A crank on a toy robot's forearm swings the gripper through two parallel rods. 100,000 are needed a year.

Datum: the crank's axis, with x toward the wrist; z = 0 is the front of the gear that drives it.

1. It turns on a fixed pivot, 6 mm across at z = 0, that ends at z = 6.2. A screw with a 7 mm flange sits in the pivot's end.
2. The gear drives it by four pegs, 3 mm across and 2.7 mm long, on a 12.5 mm radius at 45° to x.
3. The rods are 4.6 mm thick, have 5.4 mm holes and lie from z = 13.8 to 18.4. With the wrist straight their pivots are at (0, ±10.5). A 2.6 × 6 mm tapping screw with a 7 mm flange holds each rod on.
4. The swing must end at 60° either way. A fixed tongue stands toward the wrist, 19.5 mm from the axis, z = −0.3 to 3.7. Its flanks run 30° either side of x, each set 3 mm toward x. Everywhere else there is room out to 21.7 mm.
5. The drive slips at 0.87 N m.

The crank has to turn the rods and also stop the swing, so both jobs go into one ABS injection moulding.

The body is a dome, 37 mm across and 10.2 mm high, hollowed from the back to thin walls. It leaves a bearing of 6.2 mm bore and sockets for the gear's pegs. The bearing ends at z = 6, so the screw's flange clears it by 0.2 mm.

Two posts rise from the dome. At 60° the lines of the rods are 10.5 mm apart, so a jam puts 0.87 / 0.0105 = 83 N on each post. The sleeve is 5.2 mm across and the rod's middle is 2.4 mm above its root, which gives about 15 MPa.

Two lugs, 6 mm wide, stand on the rim in line with the posts and reach 21 mm from the axis. At either end one of them meets the tongue. It takes 0.87 / 0.020 = 43 N over 1.5 × 2.2 mm, about 13 MPa. Shallow grooves run down the dome.

CAD program (CadQuery, mm):

```python
"""Wrist crank. The part stands on the brief's datum; BOX_FACE, PIVOT_END, HUB_AT and ROD_AT count from the arm's middle plane, 14.8 mm below it."""

import math
import cadquery as cq

DRAFT, FINE = 1, 0.6  # degrees; FINE on ribs, bores and faces that locate
THIN = 1.5
PLAY = 0.2  # running fits
PILOT = 2.1
PIVOT_D = 6
SLEEVE_D = 5.2
PEG_R = 12.5
PEG_D = 3
PEG_L = 2.7
BOX_FACE = 14.5
PIVOT_END = 21
HUB_R, HUB_H, HUB_AT, HUB_RECESS_R = 18.5, 10.2, BOX_FACE + 0.3, 6
HUB_SEAT = PIVOT_END - PLAY - HUB_AT
ROD_R = 10.5
ROD_EYE_D = 8
ROD_AT = 28.6
ROD_T = 4.6
LUG_REACH = 21
LUG_W = 6
LUG_H = 2.2

ROD_POSTS = [(0, ROD_R), (0, -ROD_R)]


def narrowing(length, angle=FINE):
    """What a drafted round loses in diameter over its length."""
    return 2 * length * math.tan(math.radians(angle))


def boss(places, d, start, end, angle=FINE):
    """Round bosses or cored holes, d across at start and narrowing toward end."""
    length = abs(end - start)
    cone = cq.Solid.makeCone(
        d / 2,
        (d - narrowing(length, angle)) / 2,
        length,
        cq.Vector(0, 0, start),
        cq.Vector(0, 0, end - start),
    )
    return cq.Workplane("XY").pushPoints(places).eachpoint(lambda loc: cone.moved(loc))


def lead_in(places, d, mouth, way, size=0.3):
    """Chamfers the mouth of holes that run from that height in the given direction."""
    return boss(places, d + 2 * size, mouth, mouth + way * size, 45)


def hub_dome(sink=0.0):
    """The solid dome; sink gives the floor of its grooves."""
    return (
        cq.Workplane("XZ")
        .moveTo(0, 0)
        .lineTo(HUB_R, 0)
        .lineTo(HUB_R - 0.05, 1.6)
        .threePointArc((14.3 - sink / 2, 7.2 - sink), (7.4, HUB_H - sink))
        .lineTo(0, HUB_H - sink)
        .close()
        .revolve(360, (0, 0, 0), (0, 1, 0))
    )


def hub_grooves(width, pitch, start):
    """Three shallow grooves that run down each side of a dome, toward +x and -x."""
    return (
        cq.Workplane("XY", origin=(0, 0, HUB_H + 1))
        .rarray(2 * (start + 6), pitch, 2, 3)
        .slot2D(12, width)
        .extrude(-(HUB_H - 1.2), taper=2)
        .cut(hub_dome(0.6))
    )


def hub_room():
    """The hollow in the dome's back, leaving the bearing and four sockets for the joint gear's pegs."""
    sockets = (
        cq.Workplane("XY", origin=(0, 0, HUB_H))
        .polarArray(PEG_R + 3, 45, 360, 4)
        .slot2D(6 + 5.6, 5.6)
        .extrude(-HUB_H, taper=FINE)
    )
    return (
        cq.Workplane("XZ")
        .moveTo(4.6, 0)
        .lineTo(HUB_R - 1.7, 0)
        .lineTo(HUB_R - 1.8, 1.1)
        .threePointArc((13, 5.7), (7.7, 8.1))
        .lineTo(7.6, HUB_SEAT - THIN)
        .lineTo(4.7, HUB_SEAT - THIN)
        .close()
        .revolve(360, (0, 0, 0), (0, 1, 0))
        .cut(sockets)
    )


def make_wrist_crank():
    # two stop lugs, in line with the posts
    lugs = cq.Workplane("XY").rect(LUG_W, 2 * LUG_REACH).extrude(LUG_H, taper=DRAFT)
    part = hub_dome().union(lugs).cut(hub_grooves(2, 3.8, 9.8))

    # the two posts that the wrist rods turn on, with chamfered ends and holes for tapping screws
    seat = ROD_AT - 0.1 - HUB_AT
    top = ROD_AT + ROD_T + 0.1 - HUB_AT
    shoulder = top - 0.3
    pilot_end = ROD_AT - 4 - HUB_AT
    part = (
        part.union(boss(ROD_POSTS, ROD_EYE_D + 0.2, 6, seat))
        .union(boss(ROD_POSTS, SLEEVE_D, seat, shoulder))
        .union(boss(ROD_POSTS, SLEEVE_D - narrowing(shoulder - seat), shoulder, top, 45))
        .cut(boss(ROD_POSTS, PILOT + narrowing(top - pilot_end) / 2, top, pilot_end))
    )

    pegs = (
        cq.Workplane("XY")
        .polarArray(PEG_R, 45, 360, 4)
        .circle((PEG_D + PLAY) / 2)
        .extrude(PEG_L + 0.3)
    )
    centre = [(0, 0)]
    return (
        part.cut(hub_room())
        .cut(pegs)
        .cut(boss(centre, 2 * HUB_RECESS_R + 0.1, HUB_H + 1, HUB_SEAT, DRAFT))
        .cut(lead_in(centre, 2 * HUB_RECESS_R, HUB_H, -1, 0.7))
        .cut(boss(centre, PIVOT_D + PLAY, 0, HUB_SEAT))
        .cut(lead_in(centre, PIVOT_D + PLAY, 0, 1))
    )


result = make_wrist_crank()
```
